- Drives the input shaft of a robot's shoulder gear from a toothed belt, one to one.
- Belt: HTD 3M, 9 wide. The motor's pulley has 56 teeth and two flanges.
- Heights are from the gear's input face. Belt middle: 12.5. A fixed cap ends at 6; its neck, 35 across, continues to 16.2 and holds the shaft's bearings, the outer one from 6 to 13.
- Shaft head: 30 across, face at 20, with a 13.98 pilot above it and four M3 threads on a 24 circle.
- A side cover begins at 30.5.
- Up to 2.3 N m at 5,000 rpm, reversing.
- 300 a year.

The belt runs level with the bearings while the shaft's head lies further out, so the pulley is a cup. Its toothed rim reaches back over the neck, from 7 to 23. Belt pull then acts 3 mm from the middle of the outer bearing instead of bending an overhung shaft.

The bore of 37 clears the fixed neck by 1 mm all round and still leaves about 6.5 mm of metal under the teeth. A 3 mm web sits on the shaft's head and is centred by the pilot. Four countersunk M3 keep the outside flat, 7.5 mm short of the cover.

There are 56 teeth to match the motor. The motor's pulley already guides the belt, so this one has no flanges. It can then be sawn from toothed 6061 bar, which saves cutting teeth for 300 pieces. It is faced and bored true to the teeth, because at 5,000 rpm any runout would pulse the belt's tension.

The part in build123d (millimetres):

```python
"""Shoulder pulley."""

import math
from collections import namedtuple
from functools import cache
from build123d import *

def polar(radius, angle, centre=(0, 0)):
    return centre[0] + radius * math.cos(math.radians(angle)), centre[1] + radius * math.sin(math.radians(angle))


LEAD = 0.5  # lead-in chamfer
PITCH = {2.5: 0.45, 3: 0.5, 4: 0.7, 5: 0.8, 6: 1, 8: 1.25, 10: 0.75, 20: 1.5}
CLEAR = {2.5: 2.9, 3: 3.4, 4: 4.5, 5: 5.5, 6: 6.6, 8: 9}
Hollow = namedtuple("Hollow", "flange flange_t body depth height end circle count thread out out_circle out_count out_thread bore shaft hub hub_circle teeth dowel dowel_r")
HOLLOW_25 = Hollow(115, 9, 90, 27.5, 21, 33.5, 102, 12, 4, 76, 57, 12, 4, 29, 35, 42, 35.5, 56, (5, 12), 28.5)
HOLLOW_14 = Hollow(74, 7, 54, 26, 19, 32.5, 64, 8, 3, 45, 34, 8, 3, 14, 18, 27, 20.5, 40, (3, 8), 17)
BELT_PITCH = 3
BELT_LAND = 0.38
GROOVE_R, GROOVE_DEPTH, GROOVE_FLARE, TIP_R = 0.9, 1.28, 8, 0.3
TEETH = {"J1": HOLLOW_25.teeth, "J2": 56, "J3": 40, "J4": HOLLOW_14.teeth, "J5": 40}
PULLEY_WEB = 3
CAP_T = 6
Annulus = namedtuple("Annulus", "bore outer width")
Key = namedtuple("Key", "width length depth at")  # DIN 6885
Input = namedtuple("Input", "prefix bearing circlip seal neck head circle seat hub_end key washer screw")
LARGE_INPUT = Input("J2 ", Annulus(15, 28, 7), (29.4, 1.2), Annulus(18, 24, 3), 35, 30, 24, 14, -19, Key(5, 12, 3, -11), (20, 4), (5, 12))
FIRST_BEARING, SEAL_GAP, HEAD_GAP, HEAD_T = -2, 0.2, 0.6, 3.2
WAVE_GAP = 1
NEAR = Plane.XZ  # its normal points to -Y
ABOVE = Plane.XY


def ring(circle, count, start=0, centre=(0, 0)):
    return [polar(circle / 2, start + 360 * k / count, centre) for k in range(count)]


def outline(circles, inset=0):
    circles = [(x, y, r - inset) for x, y, r in circles]
    pairs = zip(circles, circles[1:] + circles[:1])
    normals = [math.degrees(math.atan2(b[1] - a[1], b[0] - a[0]) - math.acos((a[2] - b[2]) / math.dist(a[:2], b[:2]))) for a, b in pairs]
    with BuildSketch() as sketch:
        with BuildLine():
            for k, (x, y, r) in enumerate(circles):
                enter, leave, after = normals[k - 1], normals[k], circles[(k + 1) % len(circles)]
                sweep_angle = (leave - enter) % 360 if r > 0 else -((enter - leave) % 360)
                ThreePointArc(*(polar(r, enter + sweep_angle * part, (x, y)) for part in (0, 0.5, 1)))
                Line(polar(r, leave, (x, y)), polar(after[2], leave, after))
        make_face()
    return sketch.sketch.face()


def prism(circles, low, high, plane=NEAR, inset=0, edge=0):
    with BuildPart() as body:
        extrude(plane.offset(low) * outline(circles, inset), amount=high - low, dir=plane.z_dir)
        if edge:
            fillet(body.faces().filter_by(plane).edges(), edge)
    return body.part


def rods(plane, points, d, low, high):
    return [Solid.make_cylinder(d / 2, high - low, Plane(plane.from_local_coords((*p, low)), plane.x_dir, plane.z_dir)) for p in points]


def half_section(profile):
    """A face from corners (diameter, z); a third number is a corner's radius or, if negative, its chamfer."""
    with BuildSketch() as section:
        with BuildLine():
            Polyline([(p[0] / 2, p[1]) for p in profile], close=True)
        make_face()
        for d, z, size in (p for p in profile if len(p) == 3):
            corner = section.vertices().sort_by_distance((d / 2, z, 0))[0]
            fillet(corner, size) if size > 0 else chamfer(corner, -size)
    return section.sketch.face()


def turned(profile):
    with BuildPart() as body:
        revolve(Plane.XZ * half_section(profile), Axis.Z)
    return body.part


def sleeve(bore, outer, low, high):
    return turned([(bore, low), (outer, low), (outer, high), (bore, high)])


Cut = namedtuple("Cut", "kind name points d top floor")
Side = namedtuple("Side", "name plane cuts")


def cones(plane, points, d, top, depth):
    return [Solid.make_cone(d / 2, d / 2 + depth, depth, Plane(plane.from_local_coords((*p, top - depth)), plane.x_dir, plane.z_dir)) for p in points]


def cutters(plane, cut):
    """The solids that a cut takes away, in groups whose members don't touch each other."""
    kind, _, points, d, top, floor = cut
    if kind in ("face", "window"):
        return [[prism([(x, y, d / 2) for x, y in points], floor, top + 1, plane)]]
    if kind == "contour":
        circles = [(x, y, d / 2) for x, y in points]
        return [[prism(circles, floor, top, plane, inset=-14) - prism(circles, floor, top, plane)]]
    if kind in ("groove", "slot"):
        with BuildPart() as groove:
            with BuildSketch(plane.offset(floor)):
                if kind == "groove":
                    SlotArc(Edge.make_three_point_arc(*points), d)
                else:
                    SlotCenterPoint((Vector(points[0]) + Vector(points[1])) / 2, points[0], d)
            extrude(amount=top + 1 - floor)
        return [[groove.part]]
    groups = [rods(plane, points, d, floor - (0.6 if kind in ("hole", "ream", "thread", "sink") else 0), top + 0.6)]
    if kind == "seat":
        groups.append(cones(plane, points, d, top, LEAD))
    if kind == "sink":
        groups.append(cones(plane, points, d, top, d / 2))
    if kind == "tap":
        groups.append(rods(plane, points, d - PITCH[d], floor - 3 * PITCH[d], top))
    if kind == "dowel":
        groups.append(rods(plane, points, d - 0.2, floor - 1, top))
    return groups


def machine(sides):
    """Takes the cuts of all sides out of the part that is being built."""
    for side in sides:
        for cut in side.cuts:
            for group in cutters(side.plane, cut):
                add(group, mode=Mode.SUBTRACT)


Round = namedtuple("Round", "profile grooves sides teeth", defaults=((), (), 0))
EDGE = -0.3


def tip_d(teeth):
    return round(teeth * BELT_PITCH / math.pi - 2 * BELT_LAND, 1)


@cache
def toothed_section(teeth):
    """HTD 3M: round roots, flared flanks and rounded tips."""
    with BuildSketch() as section:
        Circle(tip_d(teeth) / 2)
        gap = outline([(0, 0, GROOVE_R), (1, 0, GROOVE_R + math.sin(math.radians(GROOVE_FLARE)))])
        with PolarLocations(tip_d(teeth) / 2 - GROOVE_DEPTH + GROOVE_R, teeth):
            add(gap, mode=Mode.SUBTRACT)
        fillet(section.vertices().group_by(SortBy.DISTANCE, tol_digits=2)[-1], TIP_R)
    return section.sketch.face()


def bearing_shoulder(size):
    return FIRST_BEARING + 2 * size.bearing.width + WAVE_GAP


def neck_end(size):
    return bearing_shoulder(size) + SEAL_GAP + size.seal.width


def pulley_seat(size):
    return neck_end(size) + HEAD_GAP + HEAD_T


def cup_pulley(teeth, size):
    """Reaches over the cap's neck, so that the belt pulls close to the bearings."""
    rim, bore, floor = tip_d(teeth) + 1, size.neck + 2, pulley_seat(size)
    top = floor + PULLEY_WEB
    return Round([(bore, CAP_T + 1, EDGE), (rim, CAP_T + 1), (rim, top), (size.seat, top), (size.seat, floor, -LEAD), (bore, floor, 0.5)], [],
                 [Side("web", ABOVE, [Cut("sink", "shaft screws", ring(size.circle, 4), CLEAR[3], top, floor)])], teeth)


SHOULDER_PULLEY = cup_pulley(TEETH["J2"], LARGE_INPUT)
piece = SHOULDER_PULLEY

with BuildPart() as body:
    revolve(Plane.XZ * half_section(piece.profile), Axis.Z)
    if piece.teeth:
        extrude(Pos(0, 0, -25) * toothed_section(piece.teeth), amount=50, dir=(0, 0, 1), mode=Mode.INTERSECT)
    for groove in piece.grooves:
        add(sleeve(*groove), mode=Mode.SUBTRACT)
    machine(piece.sides)

result = body.part
```
